This housing holds the gears of one driven wheel on a wet-floor robot and closes the body round the axle. One shape must serve left and right, turned half round; 40,000 a year.

Datum: axle centre, with z = 0 on the body's wall, +z toward the motor, v up.

- Wall: round bore of 18.7, from z = 0 to −5.
- Body bosses for 2.9 mm screws at u = ±33.5, z = 9, tops at v = 0.
- Axle bush 6 x 10 x 4, from z = −1.5 to 2.5; lip seal 8 x 14 x 4, from −6 to −2.
- The axle's own gear, 21.7 in diameter, from z = 5 to 8; its hub, 8 in diameter, reaches down to z = 2.6.
- Gears, each a pinion of 8.3 diameter, 4 high, under a wheel of 21.7 diameter, 3 high, on fixed 2.5 mm pins at (−12.1, 7.0), (−8.5, 20.5) and (5.4, 21.7), their lower faces at z = 4.5, 8 and 11.5. The motor shaft is at (15.3, 11.8).
- A cover with the motor closes it at z = 19.5.

A hand leaning on the robot loads the bush with 185 N. A jammed wheel puts 0.5 N m on the axle and 64 N on the first pin. Cleaners reach the outside end.

Bush, seal and three pins must stay true to each other under load, and pressed seats in plastic would creep. I choose a zinc die casting with 2 mm walls and machine only the seats, groove, pin holes, threads and foot holes.

A spigot 6 mm long passes through the wall's bore and holds bush and seal in line. Its groove, 16.3 across, takes a 1.5 mm O-ring in a 1.2 mm gap, a squeeze of 20%. Paint protects the zinc from cleaners.

The tub follows the gears' folded path, with at least 0.5 mm round their tips. Each pin stands in a post that ends 0.15 mm below its gear, so the posts also set the gears' heights.

Two feet, 3 mm thick, lie on the body's bosses at axle height. They are centred on the axle, so the case fits either side. Three ears with M3 threads hold the cover.

The casting draws from a two-part die, which parts at the cover's face and steps down to z = 9 at the feet. Posts that widened all the way down would lock in it by 0.06 mm a side below the tub's floor, so their lower ends, from z = 2 to 0.2, taper the other way, by 1°. The tub's wall leans out toward the cover. At the feet, where the cover's half of the die forms it, that would lock by 0.1 mm above each foot and 0.2 mm beside it. So the wall has a pad over each foot, 0.4 mm thick at z = 9 and 0.1 mm at z = 19.5, which leans in by 0.6°. The pad reaches at least 1.4 mm past the foot on either side, to leave room for the die's steel round the foot.

The part in build123d (millimetres):

```python
"""Wheel case."""

import math
from build123d import *

SIDES = (-1, 1)  # left, right
DRAFT = 1
PIN_DRAFT = 0.6
BOSS_D = 6.5
CLEAR = 3.2
MODULE = 0.5
PINION_TEETH = 14
WHEEL_TEETH = 42
CENTRES = MODULE * (PINION_TEETH + WHEEL_TEETH) / 2
FACE, PINION_FACE, LEVEL, END_PLAY = 3, 4, 3.5, 0.15
PIN_D = 2.5
PIN_BOSS_D = 5.2
CASE_R = 13.9
CASE_WALL = 2
CASE_FLOOR = 4
OUTPUT_Z = 5
SEAT_Z = 2.5
CORE_DRAFT, STOCK, LEAD_IN, COVER_SCREW = 1.8, 0.25, 0.3, 3  # of the die castings, with an M3 thread
SPIGOT_D, COLLAR_D = 18.6, 26
TIGHT = 0.02
BEARING_TIGHT = (0.004, 0.01)
AXLE_GROOVE_D = 16.3
AXLE_GROOVE_Z = (-2.9, -0.9)
SEAL = (8, 14, 4)
BEARING = (6, 13, 5)
AXLE_BUSH = (6, 10, 4)
GEAR_HUB_D = 8
WHEEL_TRAIN = (150, 75, 5, -45)
WHEEL_CASE_EARS, WHEEL_EAR_HIGH = ((-1.5, 37), (17.5, -5.7), (-25.6, 17.5)), 8
FOOT_U, FOOT_Z, FOOT_T, FOOT_W = 33.5, 9, 3, 10
SHUT_OFF = 3  # the lean of the faces on which the die's halves shut beside the feet


def polar(r, degrees):
    return r * math.cos(math.radians(degrees)), r * math.sin(math.radians(degrees))


def rounded_edges(corners):
    """Lines and arcs through corners (x, y, radius), open at both ends."""
    points, edges = [Vector(x, y) for x, y, _ in corners], []
    last = points[0]
    for before, here, after, (_, _, r) in zip(points, points[1:], points[2:], corners[1:]):
        a, b = (before - here).normalized(), (after - here).normalized()
        half = math.radians(a.get_angle(b)) / 2
        start, end = here + a * (r / math.tan(half)), here + b * (r / math.tan(half))
        edges.append(Edge.make_line(last, start))
        if r:
            edges.append(Edge.make_three_point_arc(start, here + (a + b).normalized() * (r / math.sin(half) - r), end))
        last = end
    return [*edges, Edge.make_line(last, points[-1])]


def outline(corners, inset=0.0, plane=Plane.XY):
    """A face with rounded corners (x, y, radius), drawn in by inset."""
    points = [Vector(x, y) for x, y, _ in corners]
    turn = math.copysign(1, sum(p.cross(q).Z for p, q in zip(points, points[1:] + points[:1])))
    moved = []
    for k, (here, (_, _, r)) in enumerate(zip(points, corners)):
        a, b = (here - points[k - 1]).normalized(), (points[(k + 1) % len(points)] - here).normalized()
        p = here + Vector(0, 0, turn).cross(a + b) * (inset / (1 + a.dot(b)))
        moved.append((p.X, p.Y, r and max(r - inset * turn * math.copysign(1, a.cross(b).Z), 0.5)))
    moved = moved[::int(turn)]
    start = ((moved[0][0] + moved[-1][0]) / 2, (moved[0][1] + moved[-1][1]) / 2, 0)
    return plane * Face(Wire(rounded_edges([start, *moved, start]))).clean()


def rectangle(x0, x1, y0, y1, r=0):
    return (x0, y0, r), (x1, y0, r), (x1, y1, r), (x0, y1, r)


def level(z):
    return Plane.XY.offset(z)


def prism(corners, wide, narrow, inset=0.0, draft=DRAFT):
    """An upright body on an outline, which narrows by its draft from the height wide to the height narrow."""
    face = outline(corners, inset, level(wide))
    with BuildPart() as part:
        extrude(face if narrow > wide else -face, abs(narrow - wide), taper=draft)
    return part.part


def peg(x, y, d, tip, root, draft=DRAFT):
    """A round boss or core pin of diameter d at the height tip, which widens by its draft toward root."""
    plane = Plane((x, y, tip), z_dir=(0, 0, root - tip))
    if not draft:
        return Solid.make_cylinder(d / 2, abs(root - tip), plane)
    return Solid.make_cone(d / 2, d / 2 + abs(root - tip) * math.tan(math.radians(draft)), abs(root - tip), plane)


def rod(start, way, d, length):
    return Solid.make_cylinder(d / 2, length, Plane(start, z_dir=way))


def profile(points):
    """The half section (radius, z) of a round piece."""
    return Plane.XZ * Face(Wire.make_polygon(points))


def shafts(train):
    """Where the shafts of a train stand: the output first, the motor last."""
    places = [(0.0, 0.0)]
    for way in train:
        u, v = polar(CENTRES, way)
        places.append((places[-1][0] + u, places[-1][1] + v))
    return places


def pinion_z(stage):
    """The lower face of the pinion that drives the wheel of that stage; stage 0 is the output."""
    return OUTPUT_Z + stage * LEVEL - (PINION_FACE - FACE) / 2


def cover_z(train):
    return pinion_z(len(train) - 1) + PINION_FACE + 0.5


def seal_z(seat):
    """The seal's inner face, below a bearing or bush."""
    return SEAT_Z - seat[2] - 0.5


def case_outline(train, r):
    """All that lies within r of the shafts' polygon."""
    with BuildSketch() as sketch:
        if len(set(train)) == 1:
            with Locations((CENTRES * len(train) / 2, 0)):
                SlotCenterToCenter(CENTRES * len(train), 2 * r)
        else:
            Polygon(*reversed(shafts(train)), align=None)
            offset(amount=r)
    return sketch.sketch.face()


def ear_outline(train, ears):
    """Lugs that reach from the case's wall round its screws."""
    spine = Wire.make_polygon(shafts(train), close=len(set(train)) > 1)
    with BuildSketch() as sketch:
        for ear in ears:
            out = (Vector(ear) - spine.closest_points(Vector(ear))[0]).normalized()
            SlotCenterPoint(Vector(ear) - out * 3, ear, BOSS_D)
    return sketch.faces()


def stepped_bore(steps):
    """A stepped bore with a lead-in to each step (diameter, from z, to z)."""
    points = [p for d, z0, z1 in steps for p in ((d / 2 + LEAD_IN, z0), (d / 2, z0 + LEAD_IN), (d / 2, z1))]
    return Solid.revolve(profile(((0, points[0][1]), *points, (0, points[-1][1]))), 360, Axis.Z)


def cored(steps):
    """The same bore as it is cast, with stock and draft."""
    return [peg(0, 0, d - 2 * STOCK, z0 - 1, z1 - STOCK, -CORE_DRAFT) for d, z0, z1 in steps]


def case_seats(seat):
    tight = BEARING_TIGHT[1] if seat == BEARING else TIGHT
    return (SEAL[1], seal_z(seat) - SEAL[2], seal_z(seat)), (seat[1] - tight, seal_z(seat), SEAT_Z)


def case_casting(train, ears, seat, ear_high, gate_side):
    """A tub with a spigot for seal and bearing, a post for each gear pin and a flat for the gate."""
    top, tip = cover_z(train), seal_z(seat) - SEAL[2]
    with BuildPart() as room:
        extrude(-(Pos(Z=top) * case_outline(train, CASE_R - CASE_WALL)), top - CASE_FLOOR, taper=CORE_DRAFT)
        fillet(room.edges().group_by(Axis.Z)[0], 0.8)
    with BuildPart() as part:
        extrude(-(Pos(Z=top) * case_outline(train, CASE_R)), top - CASE_FLOOR + CASE_WALL, taper=DRAFT)
        extrude([-(Pos(Z=top) * ear) for ear in ear_outline(train, ears)], ear_high, taper=DRAFT)
        add(Rot(Z=gate_side) * prism(rectangle(CASE_R - 1, CASE_R + 0.1, -2.5, 2.5), top, top - 2.8))
        add(room.part, mode=Mode.SUBTRACT)
        add([peg(0, 0, COLLAR_D, 0, CASE_FLOOR - 1), peg(0, 0, SPIGOT_D - 0.3, tip, 0)])
        chamfer(part.edges().sort_by(Axis.Z)[0], 0.5)
        add([peg(u, v, PIN_BOSS_D - 0.5, pinion_z(stage) - END_PLAY, CASE_FLOOR - 1, CORE_DRAFT) for stage, (u, v) in enumerate(shafts(train)[1:-1])])
        add([peg(u, v, PIN_BOSS_D, 0.2, CASE_FLOOR - 1) for u, v in shafts(train)[1:-1]])  # the posts' lower ends draw the other way
        add([*cored(case_seats(seat)), peg(0, 0, max(seat[1] - 2.4, GEAR_HUB_D + 0.6), CASE_FLOOR, 0, CORE_DRAFT)], mode=Mode.SUBTRACT)
    return part.part


def foot_pads():
    """Over the feet the wall leans in toward the cover, so that the cover's half of the die draws off."""
    top = cover_z(WHEEL_TRAIN)
    with BuildPart() as pads:
        extrude(Pos(Z=FOOT_Z) * case_outline(WHEEL_TRAIN, CASE_R + 0.2), top - FOOT_Z, taper=PIN_DRAFT)
        add(prism(rectangle(-FOOT_U, FOOT_U, -2, FOOT_T + 2), top, FOOT_Z, draft=SHUT_OFF), mode=Mode.INTERSECT)
    return pads.part


def wheel_case_casting():
    with BuildPart() as feet:
        with BuildSketch(level(FOOT_Z)) as section:
            add(outline(rectangle(-FOOT_U - 4.5, FOOT_U + 4.5, 0, FOOT_T, 0.5)))
        for s in SIDES:
            extrude(section.sketch, s * FOOT_W / 2, taper=PIN_DRAFT)
        add(foot_pads())
        extrude(case_outline(WHEEL_TRAIN, CASE_R - 1), cover_z(WHEEL_TRAIN), mode=Mode.SUBTRACT)
    with BuildPart() as part:
        add([case_casting(WHEEL_TRAIN, WHEEL_CASE_EARS, AXLE_BUSH, WHEEL_EAR_HIGH, -90), feet.part])
    return part.part


def ring(bore, outside, width, edge=0.0):
    with BuildPart() as part:
        revolve(profile(((bore / 2, 0), (outside / 2, 0), (outside / 2, width), (bore / 2, width))), Axis.Z)
        if edge:
            chamfer(part.edges().filter_by(GeomType.CIRCLE).filter_by(lambda e: e.radius > outside / 2 - 0.01), edge)
    return part.part


top = cover_z(WHEEL_TRAIN)
with BuildPart() as part:
    add(wheel_case_casting())
    add([
        stepped_bore(case_seats(AXLE_BUSH)),
        Pos(Z=AXLE_GROOVE_Z[0]) * ring(AXLE_GROOVE_D, COLLAR_D, AXLE_GROOVE_Z[1] - AXLE_GROOVE_Z[0]),
        *(peg(u, v, PIN_D - TIGHT, 0, top, 0) for u, v in shafts(WHEEL_TRAIN)[1:-1]),
        *(peg(u, v, COVER_SCREW, FOOT_Z, top, 0) for u, v in WHEEL_CASE_EARS),
        *(rod((s * FOOT_U, -1, FOOT_Z), (0, 1, 0), CLEAR, FOOT_T + 2) for s in SIDES),
    ], mode=Mode.SUBTRACT)

result = part.part
```
